A press platen slides on four round posts. At each corner a square steel tube surrounds the post, and a removable cap with a bronze bush closes each end of it. This part joins tube and cap.

- Tube end: 120 x 120 mm, wall 8, outer corner radius 16.
- Cap: 116 mm square, flat, held by four M8 x 25 screws on an 86 mm square. The screws have 11 mm of grip in the cap.
- The cap's holes let it shift 1 mm each way while it is lined up on the post.
- The bush, 85.1 mm in diameter, reaches 25 mm beyond the cap's seat into the tube.
- Side load at the bush: up to 4 kN.
- Indoor use; 96 a year.

The tube's 8 mm wall has no room for threads on an 86 mm square, so a plate across its end has to provide them. It is S235, laser-cut to the tube's own outline, 120 mm square with 16 mm corners, and welded on.

The screws reach 25 - 11 = 14 mm past the cap. A 12 mm plate gives them 12 mm of thread, 1.5 diameters, and the tips run free into the tube. With its bore alone the plate couldn't hold the cap, so it has four M8 holes, 43 mm each way from its middle, drilled and tapped right through. The program draws them at the thread's 8 mm; the drill is 6.8 mm.

The bore is 92 mm. That leaves about 3.5 mm round the bush, so the cap can use its 1 mm of shift and the bush never touches the plate. Side load passes by friction: four M8 screws at 16 kN and a friction of 0.15 hold 9.6 kN against 4. Between bore and thread 10.8 mm of steel remains.

CAD program (build123d, mm):

```python
"""Housing flange."""

from collections import defaultdict, namedtuple
from build123d import *

PLATEN_BAR = (60, 100, 5, 10)
GRID_TUBE = (60, 80, 5, 10)
HOUSING = (120, 120, 8, 16)
HOUSING_FLANGE_T = 12
HOUSING_FLANGE_BORE = 92
CAP_BOLTS, CAP_THREAD = 86, 8  # the cap's screws: their square, and M8
GRID_PITCH = 420
TOOL_BOLT, GRID_BOSS_D = 16, 32
EDGE_BOSS_X = [GRID_PITCH * k for k in (-2.5, -1.5, 1.5, 2.5)]  # in the edge bars, where the clamps stand clear of a mould of 2134 x 1524
UP = Vector(0, 0, 1)
BACK = Vector(0, 1, 0)
DOWN = -UP
FRONT = -BACK
STANDING = (Align.CENTER, Align.CENTER, Align.MIN)
Bore = namedtuple("Bore", "at way d depth tapped sunk", defaults=[0])  # sunk: the diameter of its countersink
HOLES = defaultdict(list)  # each piece's holes in its own coordinates


def countersink(piece):
    for hole in [hole for hole in HOLES[piece] if hole.sunk]:
        with Locations(Plane(hole.at, z_dir=hole.way)):
            Cone(hole.sunk / 2, 0, hole.sunk / 2, align=STANDING, mode=Mode.SUBTRACT)


def boss(start, way, d, length, mode=Mode.ADD):
    """Adds a cylinder from start along way."""
    with Locations(Plane(start, z_dir=way)):
        Cylinder(d / 2, length, align=STANDING, mode=mode)


HOLES["Grid spacer"].append(Bore(BACK * GRID_TUBE[1] / 2, FRONT, GRID_BOSS_D, GRID_TUBE[1], False))
HOLES["Grid boss"].append(Bore(UP * GRID_TUBE[1] / 2, DOWN, TOOL_BOLT, 2 * TOOL_BOLT, True))  # the tool face's M16 grid
HOLES["Edge boss"].append(Bore(UP * PLATEN_BAR[1] / 2, DOWN, TOOL_BOLT, 2 * TOOL_BOLT, True))
HOLES["Platen edge bar"] += [Bore(Vector(0, PLATEN_BAR[1] / 2, x), FRONT, GRID_BOSS_D, PLATEN_BAR[1], False) for x in EDGE_BOSS_X]
HOLES["Leveller bracket"] += HOLES["Front leveller bracket"]
HOLES["Housing flange"] += [Bore(Vector(a * CAP_BOLTS / 2, b * CAP_BOLTS / 2, HOUSING_FLANGE_T / 2), DOWN, CAP_THREAD, HOUSING_FLANGE_T, True)
                            for a in (-1, 1) for b in (-1, 1)]  # tapped right through for the cap's screws; drawn at the thread's diameter, drilled 6.8
piece = "Housing flange"
thickness = HOUSING_FLANGE_T
outline = HOUSING[:2]
radius = HOUSING[3]
holes = [(0, 0, HOUSING_FLANGE_BORE)]
slots = ()
windows = ()

with BuildPart() as part:
    with BuildSketch() as blank:
        if isinstance(outline, list):
            Polygon(*outline, align=None)
        else:
            Rectangle(*outline)
        if radius:
            fillet(blank.vertices(), radius)
        for x, y, d in {*holes, *((round(h.at.X, 3), round(h.at.Y, 3), h.d) for h in HOLES[piece] if h.way.Z)}:
            with Locations((x, y)):
                Circle(d / 2, mode=Mode.SUBTRACT)
        for x, y, length, width, angle in slots:
            with Locations((x, y)):
                SlotOverall(length, width, rotation=angle, mode=Mode.SUBTRACT)
        for x, y, width, height in windows:
            with Locations((x, y)):
                RectangleRounded(width, height, 4, mode=Mode.SUBTRACT)
    extrude(amount=thickness / 2, both=True)
    for hole in [hole for hole in HOLES[piece] if not hole.way.Z]:
        boss(hole.at, hole.way, hole.d, hole.depth, Mode.SUBTRACT)
    countersink(piece)

result = part.part
```
